- A clamp plate used in two places on a ball screw slide: on the outer ring of the screw's thrust bearing, and on the end of the ball nut.
- Datum: the screw's axis, at the face that presses.
- Bearing: 26 mm outside; its outer ring starts at 21.8 mm, and the turning inner ring is 15.1 mm across.
- Nut: 28 mm outside, with a 22 mm wiper in its end.
- Both stand 0.2 mm out of their housings. Each housing has four M3 threads on 28 x 19 mm, tightened to 0.7 N m.
- The 16 mm screw turns in the middle and is passed through at assembly.
- Room at the bearing: the carriage closes over the plate with a 37 x 28 mm pocket with 5 mm corners, whose floor comes to 3.8 mm from the datum.
- Load: 1,470 N away from the housing.
- 6,000 a year.

One shape serves both places. An 18 mm window passes the 16 mm screw and clears the bearing's inner ring, yet the plate still covers the outer ring and most of the nut's end.

The plate is 36 x 27 mm with 4 mm corners, which leaves 0.5 mm at the sides and 0.3 mm at the corners of the carriage's pocket. It is 3.42 mm thick, so 0.38 mm remains to the pocket's floor. Nothing may stand above that face, so the M3 holes are countersunk to 6.9 mm and the heads lie just below it.

Each screw pulls with 0.7 / (0.2 x 0.003) = 1,170 N. Four give 4.7 kN, three times the load, so the bearing and the nut stay clamped.

It is a flat outline in S355 steel: laser cut, then drilled and countersunk in a jig, and blackened.

The part in FreeCAD (millimetres):

```python
"""Retainer. It presses with its face z = 0."""

import FreeCAD as App
import Part
from FreeCAD import Vector

CLEAR = {2.5: 2.7, 3: 3.4, 5: 5.5}
RETAINER = (36, 27)
RETAINER_THICK = 3.42
RETAINER_CORNER = 4
RETAINER_WINDOW = 18
RETAINER_SCREWS = (28, 19)
RETAINER_SINK = 6.9


def quarters(x, y):
    return [(x, y), (-y, x), (-x, -y), (y, -x)]


RETAINER_HOLES = [(a * RETAINER_SCREWS[0] / 2, b * RETAINER_SCREWS[1] / 2) for a, b in quarters(1, 1)]

part = Part.makeBox(*RETAINER, RETAINER_THICK, Vector(-RETAINER[0] / 2, -RETAINER[1] / 2, 0))
corners = [e for e in part.Edges if e.BoundBox.ZLength > RETAINER_THICK / 2]
part = part.makeFillet(RETAINER_CORNER, corners)
part = part.cut(Part.makeCylinder(RETAINER_WINDOW / 2, RETAINER_THICK))

for x, y in RETAINER_HOLES:
    part = part.cut(Part.makeCylinder(CLEAR[3] / 2, RETAINER_THICK, Vector(x, y, 0)))
    # a 90 degree countersink is as deep as its radius
    sink = Part.makeCone(RETAINER_SINK / 2, 0, RETAINER_SINK / 2, Vector(x, y, RETAINER_THICK), Vector(0, 0, -1))
    part = part.cut(sink)

result = part
Part.show(result)
```
